One of the two pivots on which a robot's head nods, 15° each way. The pin stands still on the neck's yoke while the head's bracket turns on it. Distances in mm, outboard from the yoke's outer face.

- Yoke: 2 mm sheet with an M4 pressed nut, whose thread runs from 1.1 to 4 inboard.
- Bracket: plain bush, bore 8.02, from 11.5 to 15.5, flange outward. The pin is fitted from outside, through the bush.
- Angle sensor: its board faces the pin at 24.5. The pin carries a magnet, 6 across and 2.5 thick, on the axis, with its face 2 to 3.5 from the board.
- Load: 18 N across the bush, from the head's weight and a hand holding it.
- It must not work loose.
- Quantity: 2,000 a year.

Thread, journal and head lie on one axis, so the pin is turned from 10 mm hexagon bar; the bar's own flats take the spanner. Free-cutting steel suits this and runs well in a plain bush.

The M4 end is 5 mm long, with a relief of 3 mm diameter beside the shoulder. The shoulder can then seat hard on the yoke, which helps the thread to stay tight. So short a thread can still lose its tension, so it is fitted with medium threadlocker. The journal is 7.96 mm, 0.06 less than the bush, and 16.2 mm long, which leaves 0.7 mm between bush and head.

The relief is the weakest section. The 18 N acts 15 mm from its inner end, so if the shoulder gave no help, 270 N mm on 2.65 mm³ would be 102 MPa. That is about a quarter of the yield strength of cold-drawn bar.

The head is 3 mm high. With the magnet bonded on its end, the magnet's face lies at 21.7, which is 2.8 mm from the board.

The model, in build123d:

```python
"""Nod pin. M4 into the yoke; the head bracket's bush turns on it, and its head carries a magnet.
z runs outboard from the thread's inner end; the yoke's outer face is at z = 5."""

from build123d import *

PIN_STEPS = [(4, 5), (7.96, 16.2)]
PIN_HEAD, PIN_RELIEF = (10, 3), (1.5, 3)  # across flats and high; long and across

(d, thread), (journal, length) = PIN_STEPS
relief, neck = thread - PIN_RELIEF[0], PIN_RELIEF[1] / 2
with BuildPart() as pin:
    with BuildSketch(Plane.XZ):
        Polygon((0, 0), (d / 2 - 0.5, 0), (d / 2, 0.5), (d / 2, relief), (neck, relief), (neck, thread),
                (journal / 2, thread), (journal / 2, thread + length), (0, thread + length), align=None)
    revolve(axis=Axis.Z)
    with BuildSketch(Plane.XY.offset(thread + length)):
        RegularPolygon(PIN_HEAD[0] / 2, 6, major_radius=False)
    extrude(amount=PIN_HEAD[1])

result = pin.part
```
